This is the steering pivot between a wheel fork and a robot's chassis. Zero is the top of the fork's crown, which is 8 mm thick and has a 30 mm centre hole and four 6.6 mm holes on a 60 mm circle. Going up:

- the bearing housing starts at 12 mm
- a 42 mm shaft seal runs from 12 to 19 mm
- two 35 mm bore tapered bearings sit at 20 to 38 and 50.5 to 68.5 mm, with a spacer between
- a second spacer reaches to 80.5 mm
- a gear with a 32 mm bore and a 6 mm keyway sits from there to 94.5 mm
- an M30 x 1.5 nut, 15 mm high, clamps the stack

A cable plug 16 mm across must pass through the middle. A kerb strike puts 3 kN sideways at the axle, 154 mm below zero. Steering torque peaks at 45 N m. Spray reaches the lower end. 400 a year.

Everything on this piece is round about one axis, so it is turned from C45 bar; only the key seat is milled and the flange drilled.

The bore is 18 mm, 2 mm more than the plug. That leaves a 35 / 18 mm section at the lower bearing, whose load acts about 23 mm above the crown. The moment is 3 kN × 177 mm = 531 N m, and with a modulus of 3,915 mm³ the stress is 136 MPa, which C45 carries. The journal's root has a 0.8 mm fillet.

A 76 × 10 mm flange bolts to the crown through four M6 threads, and a 5 mm spigot centres it. The flange ends at 10 mm, 2 mm clear of the housing. Above it, a 42 mm collar is the seal's track and the lower bearing's shoulder.

The gear seat stops short of the gear's top face, so the nut presses on the gear and clamps the whole stack. The thread ends at 112 mm, just past the nut.

The part in build123d (millimetres):

```python
"""Kingpin, drawn upright. z = 0 is the ground under the wheel; the crown's top, zero in the brief, lies at z = 254."""

import math
from build123d import *

PRESS, PILOT_PLAY, LEAD_IN = 0.01, 0.3, 0.5         # bearing seats and pilots in cut plate, on the diameter; chamfers
FORK_TOP = 254
KINGPIN_BEARING = (35, 62, 18)
KINGPIN_SEAL = (42, 62, 7)
KINGPIN_FLANGE, KINGPIN_BORE, KINGPIN_SEAT, KINGPIN_TOP, FORK_SCREW_CIRCLE, FORK_PILOT = (76, 10), 18, 32, 366, 60, 30
KINGPIN_NUT, KINGPIN_FILLET = (30, 46, 15), 0.8                 # M30 x 1.5
SPACER_D = KINGPIN_SEAL[0]
SPACER_L = 12
SHIM_T = 0.5
HOUSING_Z = 266
HOUSING_SEAT = (KINGPIN_BEARING[0], KINGPIN_BEARING[1] - 0.03, KINGPIN_BEARING[2] + 1 + KINGPIN_SEAL[2])        # P7; each takes a bearing and a seal
LOWER_BEARING_Z = HOUSING_Z + HOUSING_SEAT[2]                   # the bearings' inner faces
UPPER_BEARING_Z = LOWER_BEARING_Z + SPACER_L + SHIM_T
KINGPIN_SHOULDER = LOWER_BEARING_Z - KINGPIN_BEARING[2]
GEAR_T = 14
GEAR_Z = UPPER_BEARING_Z + KINGPIN_BEARING[2] + SPACER_L


def shape(corners):
    """A face in XY through corners (u, v) or (u, v, radius)."""
    points, path = [Vector(*corner[:2]) for corner in corners], []
    for k, corner in enumerate(corners):
        here = points[k]
        if len(corner) < 3:
            path.append((here, None, here))
            continue
        back, on = (points[k - 1] - here).normalized(), (points[(k + 1) % len(points)] - here).normalized()
        half = math.acos(back.dot(on)) / 2
        leg, middle = corner[2] / math.tan(half), (back + on).normalized() * (corner[2] / math.sin(half) - corner[2])
        path.append((here + back * leg, here + middle, here + on * leg))
    edges = []
    for (start, middle, end), following in zip(path, path[1:] + path[:1]):
        if middle is not None:
            edges.append(Edge.make_three_point_arc(start, middle, end))
        if (following[0] - end).length > 1e-6:
            edges.append(Edge.make_line(end, following[0]))
    face = Face(Wire(edges))
    return face if face.normal_at().Z > 0 else -face


def key_seat():
    """DIN 6885 A 6 x 6 x 12, 3.5 deep."""
    with BuildSketch(Plane.YZ.offset(KINGPIN_SEAT / 2 - 3.5)) as seat:
        with Locations((0, GEAR_Z + 6.5)):
            SlotOverall(12, 6, rotation=90)
    return seat.sketch


(flange_d, flange_t), journal, screw = KINGPIN_FLANGE, (KINGPIN_BEARING[0] + PRESS) / 2, KINGPIN_NUT[0] / 2
bore, seat, pilot, gear_top = KINGPIN_BORE / 2, KINGPIN_SEAT / 2 - 0.01, (FORK_PILOT - PILOT_PLAY) / 2, GEAR_Z + GEAR_T
with BuildPart() as kingpin:
    with BuildSketch(Plane.XZ):
        add(shape([(bore, FORK_TOP - 5), (pilot - 0.5, FORK_TOP - 5), (pilot, FORK_TOP - 4.5), (pilot, FORK_TOP), (flange_d / 2, FORK_TOP),
                   (flange_d / 2, FORK_TOP + flange_t), (SPACER_D / 2, FORK_TOP + flange_t), (SPACER_D / 2, KINGPIN_SHOULDER - LEAD_IN), (SPACER_D / 2 - LEAD_IN, KINGPIN_SHOULDER),
                   (journal, KINGPIN_SHOULDER, KINGPIN_FILLET), (journal, GEAR_Z - 2), (journal - 0.6, GEAR_Z - 1), (seat, GEAR_Z - 1), (seat, gear_top - 1), (seat - 0.5, gear_top - 0.5),
                   (screw - 1, gear_top - 0.5), (screw - 1, gear_top + 2), (screw, gear_top + 2), (screw, KINGPIN_TOP - 1), (screw - 1, KINGPIN_TOP), (bore, KINGPIN_TOP)]))
    revolve(axis=Axis.Z)
    with Locations((0, 0, FORK_TOP + flange_t)), PolarLocations(FORK_SCREW_CIRCLE / 2, 4):
        Hole(3, flange_t)       # M6
    extrude(key_seat(), 6, mode=Mode.SUBTRACT)

result = kingpin.part
```
